A ship-hull thickness probe gives way on a sprung stem. Design the body in which that stem slides, under water and among silt. Datum: the front face of the arm tube that carries it.

- Arm tube: 45 mm outside, bore 39.5 mm and 47 deep, drawn shut on the body by bands.
- Stem head: steel, 23.85 mm across, 28 long. A 12 mm cross pin, 80 mm long, goes through its middle, 38 mm ahead of the datum when fully out.
- Travel: 20 mm back. The pin must stop the stem at both ends and keep it from turning.
- Spring: 20 mm across, 44 mm long as fitted, behind the head.
- Front guide: a nose with M32 x 1.5 thread, seating at 64 mm. Its bore guides the stem from 82.5 to 108 mm.
- The pin's M4 set screw must be reachable from below with the stem out.
- Loads: 300 N back through the pin; 245 N upward, 245 mm ahead.
- 20 a year.

A steel head sliding in sea water wants a bearing that needs no oil and won't corrode, so the whole body is turned from acetal rod.

The 24 mm bore guides the head and the spring. Its floor lies 20 mm behind the datum: head rear at 24, less 44 of spring. A 6 mm hole drains it. Outside, a 39.42 mm spigot fills 45 mm of the tube, and a 48 mm collar rests on its face.

The cross pin runs in a slot milled through both walls at once, 12.3 mm wide and 32.1 long: 20 of travel plus the pin. Its ends are the stops and its sides prevent turning. With 12 mm walls, 300 N gives about 1 MPa on the plastic.

The weakest section is the relief behind the M32 thread, 29.6 over 24 mm. The nose's guide force of about 820 N, 35 mm ahead, gives 20 MPa there, which acetal bears.

A 5 mm hole underneath lines up with the set screw.

The part in FreeCAD (millimetres):

```python
"""Plunger housing. z runs ahead and y up; the datum, the arm tube's front face, is at z = 330."""

import FreeCAD as App
import Part
from FreeCAD import Vector

RUN = 0.3
STROKE = 20
ARM_BORE = 39.5
ARM_ZS = (70, 330)
HOUSING_D, HOUSING_ZS, HOUSING_BORE, HOUSING_FLOOR = 48, (285, 408), 24, 310
CONE_THREAD = 32
CONE_PITCH = 1.5
CONE_THREAD_Z = 394
CROSS_D = 12
CROSS_Z = 368
KEY_WAY = 5


def half_section(*corners):
    """The section of a turned piece, from corners (diameter, z). A corner (diameter, z, c) is chamfered by c."""
    places = [Vector(d / 2, 0, z) for d, z, *c in corners]
    points = []
    for k, (d, z, *c) in enumerate(corners):
        here = places[k]
        if c:
            points += [here + (places[j % len(places)] - here).normalize() * c[0] for j in (k - 1, k + 1)]
        else:
            points.append(here)
    return Part.Face(Part.makePolygon(points + points[:1]))


def cross_slot():
    x, r = -HOUSING_D, (CROSS_D + RUN) / 2
    middle, half = CROSS_Z - STROKE / 2, (STROKE + CROSS_D + 0.1) / 2
    low, high = middle - half + r, middle + half - r
    a, b, c, d = Vector(x, -r, low), Vector(x, r, low), Vector(x, r, high), Vector(x, -r, high)
    slot = Part.Wire([
        Part.Arc(a, Vector(x, 0, middle - half), b).toShape(),
        Part.LineSegment(b, c).toShape(),
        Part.Arc(c, Vector(x, 0, middle + half), d).toShape(),
        Part.LineSegment(d, a).toShape(),
    ])
    return Part.Face(slot).extrude(Vector(2 * HOUSING_D, 0, 0))


(a, b), spigot, root = HOUSING_ZS, ARM_BORE - 0.08, CONE_THREAD - 1.6 * CONE_PITCH
shoulder = CONE_THREAD_Z
outside = [(spigot, a, 1), (spigot, ARM_ZS[1]), (HOUSING_D, ARM_ZS[1], 0.5), (HOUSING_D, shoulder, 0.5), (root, shoulder), (root, shoulder + 3), (CONE_THREAD, shoulder + 3), (CONE_THREAD, b, 1.1)]
section = half_section((6, a), *outside, (HOUSING_BORE, b, 0.5), (HOUSING_BORE, HOUSING_FLOOR), (6, HOUSING_FLOOR))
part = section.revolve(Vector(0, 0, 0), Vector(0, 0, 1), 360)
part = part.cut(cross_slot())  # its ends stop the cross pin
key_hole = Part.makeCylinder(KEY_WAY / 2, HOUSING_D / 2 + 1, Vector(0, -HOUSING_D / 2 - 1, CROSS_Z), Vector(0, 1, 0))
part = part.cut(key_hole)

result = part
Part.show(result)
```
